Along the palm side of the index finger of a haptic glove, an air-filled part must resist the finger's closing when blown up to 200 kPa, and fold out of the way at −60 kPa. It is bonded on an elastic ribbon 6 mm wide and 0.5 mm thick, which runs from 18.6 mm behind the knuckle to 53.6 mm past it. At rest this line bends 27° on a 45 mm radius at the knuckle and 26° on a 28 mm radius at the middle joint, 37 mm on. The end joint, at 58 mm, must stay free. Air comes through a 1.5 mm silicone line from the middle finger's side, near the ribbon's rear end. The wearer closes the hand thousands of times. Forty a year.

A row of hollow ribs works as a bellows: it pushes when blown up and folds when sucked flat. Eleven ribs at 6.5 mm pitch fill the ribbon. Each is 12.6 mm wide and stands 6.9 mm over it; plain ones are 4 mm thick, and the two end ribs and one in the middle 5.2 mm.

I mould the row in Shore 70A silicone, in its resting curve, round a wax core that is melted out, so no seam bounds the air. Side walls are 0.7 mm on the plain ribs, rims and floors 0.9 mm. A 1.2 mm bore through the necks joins the chambers. The core stands on prints through the floors; they leave 1.3 mm drains, filled later and backed by the ribbon.

The nozzle leaves the first rib sideways. Its 1.4 mm bore grips the line over 5 mm. A small toe hooks over each end of the ribbon, places the row for bonding and can be tacked against peeling.

The part in FreeCAD (millimetres):

```python
"""Index ribs."""

import math

import FreeCAD as App
import Part
from FreeCAD import Vector

KNUCKLE_R, MIDDLE_R, END_R, RIB_PITCH = 45, 28, 25, 6.5
BENDS = ((0, KNUCKLE_R, 27), (37, MIDDLE_R, 26), (37 + 21, END_R, 8))  # s of the middle, radius, angle
FIRST_RIB, LINK, RIBS = -15, 5, 11


def pos(x, y, z):
    return App.Placement(Vector(x, y, z), App.Rotation())


def crest_arcs():
    return [(s - r * math.radians(angle) / 2, s + r * math.radians(angle) / 2, r) for s, r, angle in BENDS]


def crest(s):
    """The place on the crest at s, in the digit's frame: x along it, z away from the skin."""
    place, done = pos(0, 0, 0), 0
    for start, end, radius in crest_arcs():
        if s > start:
            turn = math.degrees((min(s, end) - start) / radius)
            bend = App.Placement(Vector(start - done, 0, radius), App.Rotation(Vector(0, 1, 0), -turn))
            place, done = place * bend * pos(0, 0, -radius), min(s, end)
    return place * pos(s - done, 0, 0)


def along(s):
    """The place on the row's track at s: x along it. A row's own frame lies under its first rib."""
    return crest(FIRST_RIB).inverse() * crest(s)


def lane(first, last, low, high, width):
    """A strip along the track from s = first to last, between two heights above it."""
    arcs = crest_arcs()
    marks = [first, *(s for arc in arcs for s in arc[:2] if first + 0.01 < s < last - 0.01), last]
    spans = list(zip(marks, marks[1:]))

    def point(s, z):
        return along(s).multVec(Vector(0, -width / 2, z))

    def edge(a, b, z):
        middle = (a + b) / 2
        if any(start < middle < end for start, end, _ in arcs):
            return Part.Arc(point(a, z), point(middle, z), point(b, z)).toShape()
        return Part.makeLine(point(a, z), point(b, z))

    edges = [edge(a, b, low) for a, b in spans]
    edges.append(Part.makeLine(point(last, low), point(last, high)))
    edges += [edge(b, a, high) for a, b in reversed(spans)]
    edges.append(Part.makeLine(point(first, high), point(first, low)))
    return Part.Face(Part.Wire(edges)).extrude(Vector(0, width, 0))


RIB_R, RIB_RAISE = 6.3, 0.6
FINGER_RIB = (4, 4.2)  # thickness, and how far in from the rim it is rounded
STOUT = 1.2  # by which the ribs at the ends and in the middle of a row are thicker
RIB_WALL, RIM_WALL, FLOOR_T = 0.7, 0.9, 0.9  # they bear 300 kPa
NECK_W, NECK_H, NECK_Z, AIR_WAY = 4.4, 2.4, 3.3, 1.2  # from rib to rib; the air way is a closed bore, clear of all adhesive
DRAIN_D = 1.3  # the core stands on a print through each floor; the hole drains the wax, is filled with silicone and lies on the base
BASE_T = 0.5
BASE_OVER = 0.4
TOE, TOE_W, TOE_H = 1.2, 2.6, 1.8  # a toe hooks over each end of the base, places it for bonding, and is tacked down against peeling
NOZZLE_D = 3.2
PORT_D = 1.4
PORT_Z = 2.4
PORT_DEEP = 5


def rib_at(k):
    return FIRST_RIB + k * RIB_PITCH


def row_span():
    """s of the two ends of a row's base."""
    reach = FINGER_RIB[0] / 2 + STOUT + BASE_OVER
    return rib_at(0) - reach, rib_at(RIBS - 1) + reach


def rib(thick, radius, rounded):
    axis = Vector(0, 0, BASE_T + RIB_RAISE)
    middle = axis - Vector(0, 0, radius - rounded)
    rim = axis - Vector(0, 0, radius)
    side = Vector(thick / 2, 0, 0)
    ellipse = Part.Ellipse(rim, middle + side, middle)
    profile = Part.Wire([
        Part.makeLine(axis + side, axis - side),
        Part.makeLine(axis - side, middle - side),
        ellipse.toShape(1.5 * math.pi, 2 * math.pi),
        ellipse.toShape(0, 0.5 * math.pi),
        Part.makeLine(middle + side, axis + side),
    ])
    return Part.Face(profile).revolve(axis, Vector(1, 0, 0), 360)


def nozzle(d, beyond=0):
    """From the middle of the first rib, out to its side."""
    length = RIB_R - RIM_WALL + PORT_DEEP
    return Part.makeCylinder(d / 2, length + beyond, Vector(0, 0, PORT_Z), Vector(0, 1, 0))


def rib_places():
    return [along(rib_at(k)) for k in range(RIBS)]


def necks(section):
    """A section drawn straight from the middle of each rib to the middle of the next."""
    middles = [place.multVec(Vector(0, 0, NECK_Z)) for place in rib_places()]
    solids = []
    for a, b in zip(middles, middles[1:]):
        turn = App.Rotation(Vector(0, 1, 0), Vector(0, 0, 1), b - a, "ZXY")
        solids.append(section.transformed(App.Placement(a, turn).toMatrix()).extrude(b - a))
    return solids


def slot(width, height):
    r = height / 2
    x = width / 2 - r
    return Part.Face(Part.Wire([
        Part.makeLine(Vector(-x, -r, 0), Vector(x, -r, 0)),
        Part.Arc(Vector(x, -r, 0), Vector(x + r, 0, 0), Vector(x, r, 0)).toShape(),
        Part.makeLine(Vector(x, r, 0), Vector(-x, r, 0)),
        Part.Arc(Vector(-x, r, 0), Vector(-x - r, 0, 0), Vector(-x, -r, 0)).toShape(),
    ]))


def row_outside():
    """The ribs with their necks, toes and nozzle, solid."""
    (start, end), (thick, rounded) = row_span(), FINGER_RIB
    shifts = {0: -STOUT / 2, LINK: 0, RIBS - 1: STOUT / 2}
    plain, stout = (rib(thick + extra, RIB_R, rounded) for extra in (0, STOUT))
    discs = []
    for k, place in enumerate(rib_places()):
        if k in shifts:
            discs.append(stout.transformed((place * pos(shifts[k], 0, 0)).toMatrix()))
        else:
            discs.append(plain.transformed(place.toMatrix()))
    links = necks(slot(NECK_W, NECK_H))
    toes = [lane(first, last, 0, TOE_H, TOE_W) for first, last in ((start - TOE, start + 1), (end - 1, end + TOE))]
    row = discs[0].multiFuse(discs[1:] + links + toes + [nozzle(NOZZLE_D)])
    return row.cut(lane(start, end, -RIB_R - 1, BASE_T, 4 * RIB_R))


def row_core(prints=0.2):
    """The chambers, the way between them, the nozzle's bore and the drains; the last two run on so far past the row."""
    thick, rounded = FINGER_RIB
    fin = rib(thick - 2 * RIB_WALL, RIB_R - RIM_WALL, rounded)
    ways = necks(Part.Face(Part.Wire([Part.makeCircle(AIR_WAY / 2)])))
    above = Part.makeBox(2 * RIB_R, 2 * RIB_R, 2 * RIB_R, Vector(-RIB_R, -RIB_R, BASE_T + FLOOR_T))
    drain = Part.makeCylinder(DRAIN_D / 2, FLOOR_T + prints, Vector(0, 0, BASE_T - prints))
    chamber = fin.common(above).fuse(drain)
    chambers = [chamber.transformed(place.toMatrix()) for place in rib_places()]
    return chambers[0].multiFuse(chambers[1:] + ways + [nozzle(PORT_D, prints)])


def make_ribs():
    """Hollow ribs that swell and resist the closing of the finger."""
    return row_outside().cut(row_core()).removeSplitter()


result = make_ribs()
Part.show(result)
```
